The knee of a crane's outrigger is locked by a 40 mm pin through two 15 mm side plates, and the plates need help where that pin bears. From the 40 mm knee pin's axis, the lock pin's working holes lie 120 mm away, at 2 and 33 degrees below the arm's line. A third hole, for the folded leg, carries next to nothing. With the crane at full load the lock pin and the knee pin each bring up to 275 kN, shared by both sides. An M6 screw for the lock pin's chain enters the side plate 49 mm out and 26 mm below the knee pin. One part goes on each side plate's outer face: 1,600 a year, outdoors.

Each side takes 137 kN. On the 15 mm plate alone a 40 mm pin would bear with 137,000 / (40 × 15) = 228 MPa, and the lock pin has a loose fit and gets knocked about. Another 5 mm brings that to 171 MPa without making the whole knee plate thicker.

So it is a 5 mm patch of S355, welded round its edge. It covers the knee pin and the two working holes only, since the folded position carries no load worth the steel. The outline is a belt round three circles: 44 mm radius at the knee pin and 35 mm at the lock holes, which leaves 24 and 15 mm of metal round the bores. The chain's screw passes a 6.6 mm clearance hole and finds its thread in the plate behind. Laser cutting makes outline and holes in one pass, so their spacing matches the plate's.

The model, in build123d:

```python
"""Knee doubler.

The origin is the axis of the hip pin at the arm's other end, so the knee pin lies at KNEE; x runs out along the arm, y up, and z through the thickness.
"""

import math
from build123d import *

LEG_PIN = 40  # hips, knees and leg cylinders: 275 kN at most, 110 MPa in double shear
CLEAR = {5: 5.5, 6: 6.6, 8: 9, 10: 11, 12: 13.5, 16: 17.5, 20: 22}  # clearance holes
KNEE = (973, -40)
KNEE_DOUBLER_T, KNEE_CHAIN = 5, (1022, -66)
SHIN_ANGLE = -69.5
KNEE_HOLES = (-105, 0, 31)
SHIN_AXIS = 72
KNEE_LOCK = (96, SHIN_AXIS)
CUT = Mode.SUBTRACT


def polar(r, degrees, about=(0, 0)):
    return about[0] + r * math.cos(math.radians(degrees)), about[1] + r * math.sin(math.radians(degrees))


def turned_by(point, degrees, about=(0, 0)):
    return polar(math.hypot(*point), math.degrees(math.atan2(point[1], point[0])) + degrees, about)


def closed_face(corners):
    """A face from corners (start, middle of its arc or None, end), with straight lines between them."""
    edges = []
    for (start, middle, end), following in zip(corners, corners[1:] + corners[:1]):
        if middle is not None:
            edges.append(Edge.make_three_point_arc(start, middle, end))
        if (following[0] - end).length > 1e-6:
            edges.append(Edge.make_line(end, following[0]))
    face = Face(Wire(edges))
    return face if face.normal_at().Z > 0 else -face


def lobed(circles):
    """The outline of a belt laid anticlockwise round (x, y, r); r = 0 is a corner, and a negative r a hollow."""
    ways = [math.degrees(math.atan2(b[1] - a[1], b[0] - a[0]) - math.asin((b[2] - a[2]) / math.dist(a[:2], b[:2]))) for a, b in zip(circles, circles[1:] + circles[:1])]
    corners = []
    for (x, y, r), coming, going in zip(circles, ways[-1:] + ways[:-1], ways):
        turn = (going - coming) % 360 if r > 0 else -((coming - going) % 360)
        start, middle, end = (Vector(*polar(r, coming - 90 + turn * f, (x, y))) for f in (0, 0.5, 1))
        corners.append((start, middle if r else None, end))
    return closed_face(corners)


def holes(d, *points):
    """Round holes in the open sketch."""
    with Locations(*points):
        Circle(d / 2, mode=CUT)


bent, flat = (turned_by(KNEE_LOCK, SHIN_ANGLE + a, KNEE) for a in KNEE_HOLES[1:])
with BuildPart() as doubler:
    with BuildSketch():
        add(lobed([(*KNEE, 44), (*bent, 35), (*flat, 35)]))
        holes(LEG_PIN, KNEE, bent, flat)
        holes(CLEAR[6], KNEE_CHAIN)
    extrude(amount=KNEE_DOUBLER_T)

result = doubler.part
```
